The hollow post of a pipette stand is open at its foot. We need a piece that closes it for good and holds the stud by which the post is screwed to the stem below.

Measure from the foot's face upward. The post is ABS. Its mouth is 30.2 mm across for the first 1.5 mm, then 28 mm, narrowing to 27.5 mm at 13.5 mm. Above that it is empty.

The stud is a stock M8 × 12 hexagon bolt, with a head 13 mm across flats and 5.3 mm high. It must stand out 10 mm below the foot, on the axis. The stem's top face carries a small gate stub at 10 mm radius, which must not hold the joint open.

The joint is tightened by hand to 0.6 N·m, which pulls on the bolt with about 375 N, and it sees 3.8 N·m of bending. 20,000 a year.

Moulding the plug round the bolt fixes the stud square and stops it turning, with nothing to assemble. ABS matches the post, so solvent cement joins the two, and 0.1 mm a side is left for it.

The bolt's head sits 2 mm above the foot's face, which leaves 10 mm of thread outside. A boss, 18.8 mm across at its root, wraps the hexagon and covers it by 2 mm. The 375 N bears on about 96 mm² under the head, or 4 N/mm². ABS carries that, though it will creep a little.

The flange, 30 mm across and 1.5 mm thick, stops the plug flush. Above it a skirt, 2 mm thick at its foot, runs to 13.5 mm for a long cemented joint. A ring groove 0.7 mm deep at 10 mm radius clears the stem's gate stub. A flat on the flange, also 0.7 mm, keeps the plug's own gate inside the mouth.

The part in FreeCAD (millimetres):

```python
"""Column plug."""

import math
import FreeCAD as App
import Part
from FreeCAD import Vector

WALL = 2.5
THIN_WALL = 2
DRAFT = 1
THREAD = 8
ENGAGED = 10
GATE_R, RELIEF_W, RELIEF = 10, 5.5, 0.7  # the stem's gate stub, and the groove and flat that clear a stub
SEAM_R = 16.5
PLUG_R, PLUG_STEP, PLUG_H, PLAY = 15, 1.5, 13.5, 0.1  # the play takes the cement
BOLT_AF, BOLT_HEAD, BOLT_L, BOLT_BOSS_R, POINT = 13, 5.3, 12, 9.4, 0.6  # ISO 4017 M8 x 12
BOLT_SUNK = BOLT_L - ENGAGED


def lean(height, angle=DRAFT):
    return height * math.tan(math.radians(angle))


def outline(corners):
    """A face through the corners, each rounded to its radius."""
    points = [Vector(x, 0, z) for x, z, radius in corners]
    rounds = []
    for i, (x, z, radius) in enumerate(corners):
        corner = points[i]
        if not radius:
            rounds.append((corner, None, corner))
            continue
        before = (points[i - 1] - corner).normalize()
        after = (points[(i + 1) % len(points)] - corner).normalize()
        half = before.getAngle(after) / 2
        inward = (before + after).normalize()
        setback = radius / math.tan(half)
        rounds.append((corner + before * setback,
                       corner + inward * (radius / math.sin(half) - radius),
                       corner + after * setback))
    edges = []
    last = rounds[-1][2]
    for start, middle, end in rounds:
        edges.append(Part.LineSegment(last, start).toShape())
        if middle is not None:
            edges.append(Part.Arc(start, middle, end).toShape())
        last = end
    return Part.Face(Part.Wire(edges))


def post(radius, z0, z1, angle=DRAFT):
    """A drafted round from z0 to z1."""
    return Part.makeCone(radius, radius - lean(z1 - z0, angle), z1 - z0, Vector(0, 0, z0))


def turned(corners):
    """A section revolved about z."""
    return outline(corners).revolve(Vector(0, 0, 0), Vector(0, 0, 1), 360)


def stud_boss(radius, head_top):
    """Section of the boss round a stud's head, from its root over the top to the axis."""
    top = head_top + THIN_WALL
    return [(radius, WALL, 0.6), (radius - lean(top), top, 1.5), (0, top, 0), (0, 0, 0)]


def make_bolt():
    corner_r = BOLT_AF / 2 / math.cos(math.radians(30))
    hexagon = [Vector(corner_r * math.cos(math.radians(a)), corner_r * math.sin(math.radians(a)), 0)
               for a in range(0, 360, 60)]
    head = Part.Face(Part.makePolygon(hexagon + hexagon[:1])).extrude(Vector(0, 0, BOLT_HEAD))
    shank = Part.makeCylinder(THREAD / 2, BOLT_L, Vector(0, 0, -BOLT_L))
    tip = [e for e in shank.Edges if abs(e.CenterOfMass.z + BOLT_L) < 0.001]
    return head.fuse(shank.makeChamfer(POINT, tip))


bore = SEAM_R - WALL - PLAY
plug = turned([(PLUG_R, 0, 0), (PLUG_R, PLUG_STEP, 0), (bore, PLUG_STEP, 0), (bore - lean(PLUG_H), PLUG_H, 0.5),
               (bore - THIN_WALL + lean(PLUG_H), PLUG_H, 0.5), (bore - THIN_WALL, WALL, 0.6),
               *stud_boss(BOLT_BOSS_R, BOLT_SUNK + BOLT_HEAD)])
plug = plug.cut(post(GATE_R + RELIEF_W / 2, 0, RELIEF, 30).cut(post(GATE_R - RELIEF_W / 2, 0, RELIEF, -30)))
plug = plug.cut(Part.makeBox(PLUG_R, 2 * PLUG_R, PLUG_H, Vector(PLUG_R - RELIEF, -PLUG_R, 0)))  # the gate's flat
plug = plug.cut(make_bolt().translated(Vector(0, 0, BOLT_SUNK)))

result = plug.removeSplitter()
Part.show(result)
```
